This is the output gear of a hand gearbox that turns a valve stem through 90°. Heights are from the gearbox's mounting face, on the stem's axis.

It is driven by a single-start right-hand worm: module 2 square to the thread, 26 mm pitch diameter, hardened, its axis 50 mm from the stem's and 29 mm up. The gear turns in two 32 mm bores, from 0 to 16 and from 46.45 to 68.45. The stem's 14 mm square reaches from 2 to 30. Two M8 stop screws at height 29, 24 mm either side of the axis, have their tips 10.5 mm in front of it. A pointer is held on top, over a 38 mm rubber gasket that shuts the gear's bore against rain, by two M3 screws, 11.2 mm either side of the axis.

Torque is 40 N m, and 225 N m when someone heaves. Grease must stay in and rain out, with 28 × 2 O-rings. Our hobber feeds only along the blank's axis. Make 3,000 a year.

Centres of 50 mm and a 26 mm worm leave room for 37 teeth of module 2. The hobber can't plunge, so the teeth are helical, leaning 4.4° to suit the worm. They touch it on a small patch, and 225 N m puts about 6 kN there. Hence 42CrMo4, with teeth induction hardened to 50 HRC.

Only 90° is used, so the wheel is a segment 14 mm thick. Its two flanks lie 10.5 mm from the axis and meet the stop screws, which spares the stem the force of a heave at either end.

The blank is sand cast with its hubs, then turned and hobbed. The journals are ground to 31.92 mm, and shoulders of 37.5 mm locate the wheel with 0.35 mm of float. The O-ring grooves sit near the outer ends, so both journals run in grease.

The 14.05 mm square is broached right through. Above the stem a 16 mm bore leaves less for the broach to cut. Two holes in the top take the pointer's screws.

The part in FreeCAD (millimetres):

```python
"""Worm wheel."""

import FreeCAD as App
import Part
from FreeCAD import Vector
from math import acos, asin, cos, degrees, hypot, pi, radians, sin, sqrt, tan

SQUARE_PLAY = 0.05
TOP_SQUARE = 14
HUB_RING = (28, 2, 28.7, 2.7)
CASE_H = 46
AXIS_Z = 29
SLEEVE_H = 16
GASKET_GAP = 0.45
DOME_H = 22
POINTER_SCREWS = (-11.2, 11.2)
POINTER_DEPTH = 9
POINTER_SCREW_D = 3
COVER_Z = CASE_H + GASKET_GAP
MODULE, TEETH, WORM_PITCH_D, PRESSURE, BACKLASH = 2, 37, 26, 20, 0.2
SEGMENT_T = 14
SEGMENT_GAPS = range(-2, 12)
SEGMENT_HUB_D = 38
FLANK = 10.5
FLANK_BLEND = 6
JOURNAL_D = 32
JOURNAL_PLAY = 0.08
SHOULDER_D = 37.5
WHEEL_FOOT, WHEEL_BORE, WHEEL_PILOT, WHEEL_MOUTH, WHEEL_SQUARE_L = 2, 16, 14.3, 18, 31
LEAD_ANGLE = degrees(asin(MODULE / WORM_PITCH_D))
LEAD, WORM_Y = pi * MODULE / cos(radians(LEAD_ANGLE)), (MODULE * TEETH + WORM_PITCH_D) / 2  # the module is the hob's, square to the thread
WHEEL_PITCH_R = TEETH * LEAD / 2 / pi
SHIFT = WORM_Y - WORM_PITCH_D / 2 - WHEEL_PITCH_R  # the hob cuts so much deeper, to suit the centre distance
WHEEL_D, WHEEL_TOP, SHOULDER_TOP = MODULE * (TEETH + 2), COVER_Z + DOME_H + 0.65, COVER_Z - 0.35
HUB_RINGS_Z = (WHEEL_FOOT + 4, WHEEL_TOP - 4)  # at the outer ends, so that both journals run in the grease


def rod(d, z0, z1):
    return Part.makeCylinder(d / 2, z1 - z0, Vector(0, 0, z0))


def turned(corners):
    """Revolves (radius, length) corners about Z."""
    points = [Vector(r, 0, z) for r, z in corners]
    face = Part.Face(Part.makePolygon(points + points[:1]))
    return face.revolve(Vector(0, 0, 0), Vector(0, 0, 1), 360)


def ring(bore, outside, z0, z1):
    return rod(outside, z0, z1).cut(rod(bore, z0, z1))


def drilled(d, depth, point=140):
    """A blind hole down from z = 0, to be subtracted."""
    return turned([(0, 0), (d / 2, 0), (d / 2, -depth), (0, -depth - d / 2 / tan(radians(point / 2)))])


def slope(height, angle):
    return height * tan(radians(angle))


def segment():
    """A quarter of the wheel and its two flanks, which meet the stop screws."""
    z0, z1 = AXIS_Z - SEGMENT_T / 2, AXIS_Z + SEGMENT_T / 2
    quarter = Part.makeBox(WHEEL_D, WHEEL_D, SEGMENT_T, Vector(-FLANK, -FLANK, z0))
    body = quarter.common(rod(WHEEL_D, z0, z1)).fuse(rod(SEGMENT_HUB_D, z0, z1)).removeSplitter()
    corners = [
        e for e in body.Edges
        if abs(hypot(e.CenterOfMass.x, e.CenterOfMass.y) - SEGMENT_HUB_D / 2) < 0.01
    ]
    return body.makeFillet(FLANK_BLEND, corners)


def tooth_gap():
    """The involute gap between two teeth, about +X; it leans by the worm's lead angle."""
    pitch, width = WHEEL_PITCH_R, LEAD / 2 + BACKLASH - 2 * slope(SHIFT, PRESSURE)
    base, root, out = pitch * cos(radians(PRESSURE)), WHEEL_D / 2 - 2.25 * MODULE, WHEEL_D / 2 + 0.5
    involute = lambda r: sqrt((r / base) ** 2 - 1) - acos(base / r)
    half = lambda r: width / 2 / pitch + involute(max(r, base)) - involute(pitch)
    radii = [root, *(base + (out - base) * k / 6 for k in range(7))]
    upper, lower = ([Vector(r * cos(half(r)), side * r * sin(half(r)), 0) for r in radii] for side in (1, -1))
    height = SEGMENT_T + 1
    twist = degrees(slope(height, LEAD_ANGLE) / pitch)

    upper_flank, lower_flank = Part.BSplineCurve(), Part.BSplineCurve()
    upper_flank.interpolate(upper[1:])
    lower_flank.interpolate(lower[:0:-1])
    curves = [
        Part.LineSegment(upper[0], upper[1]),
        upper_flank,
        Part.LineSegment(upper[-1], lower[-1]),
        lower_flank,
        Part.LineSegment(lower[1], lower[0]),
        Part.LineSegment(lower[0], upper[0]),
    ]
    profile = Part.Wire([c.toShape() for c in curves])

    spine = Part.Wire([Part.makeLine(Vector(0, 0, 0), Vector(0, 0, height))])
    sweep = Part.BRepOffsetAPI.MakePipeShell(spine)
    sweep.setAuxiliarySpine(Part.makeHelix(360 / twist * height, height, 1), False, 0)
    sweep.add(profile)
    sweep.build()
    sweep.makeSolid()
    return sweep.shape().rotated(Vector(0, 0, 0), Vector(0, 0, 1), -twist / 2).translated(Vector(0, 0, -height / 2))


def wheel_profile():
    """The hub's outline from its lower end, without the grooves."""
    j, s = (JOURNAL_D - JOURNAL_PLAY) / 2, SHOULDER_D / 2
    return [(j - 0.6, WHEEL_FOOT), (j, WHEEL_FOOT + 1), (j, SLEEVE_H), (s, SLEEVE_H), (s, SHOULDER_TOP), (j, SHOULDER_TOP), (j, WHEEL_TOP - 1), (j - 0.6, WHEEL_TOP)]


gap = tooth_gap().translated(Vector(0, 0, AXIS_Z))
wheel = segment()
for k in SEGMENT_GAPS:
    wheel = wheel.cut(gap.rotated(Vector(0, 0, 0), Vector(0, 0, 1), k * 360 / TEETH))
wheel = wheel.fuse(turned([(0, WHEEL_FOOT), *wheel_profile(), (0, WHEEL_TOP)]))
for z in HUB_RINGS_Z:
    wheel = wheel.cut(ring(HUB_RING[2], JOURNAL_D, z - HUB_RING[3] / 2, z + HUB_RING[3] / 2))

mouth = turned([(0, WHEEL_FOOT), (WHEEL_MOUTH / 2, WHEEL_FOOT), (0, WHEEL_FOOT + WHEEL_MOUTH / 2)])
side = TOP_SQUARE + SQUARE_PLAY
square = Part.makeBox(side, side, WHEEL_TOP, Vector(-side / 2, -side / 2, 0))
wheel = (
    wheel.cut(drilled(WHEEL_BORE, WHEEL_TOP - WHEEL_SQUARE_L).translated(Vector(0, 0, WHEEL_TOP)))
    .cut(rod(WHEEL_PILOT, 0, WHEEL_TOP))
    .cut(mouth)
    .cut(square)
)
for x in POINTER_SCREWS:
    wheel = wheel.cut(drilled(POINTER_SCREW_D, POINTER_DEPTH).translated(Vector(x, 0, WHEEL_TOP)))

result = wheel.removeSplitter()
Part.show(result)
```
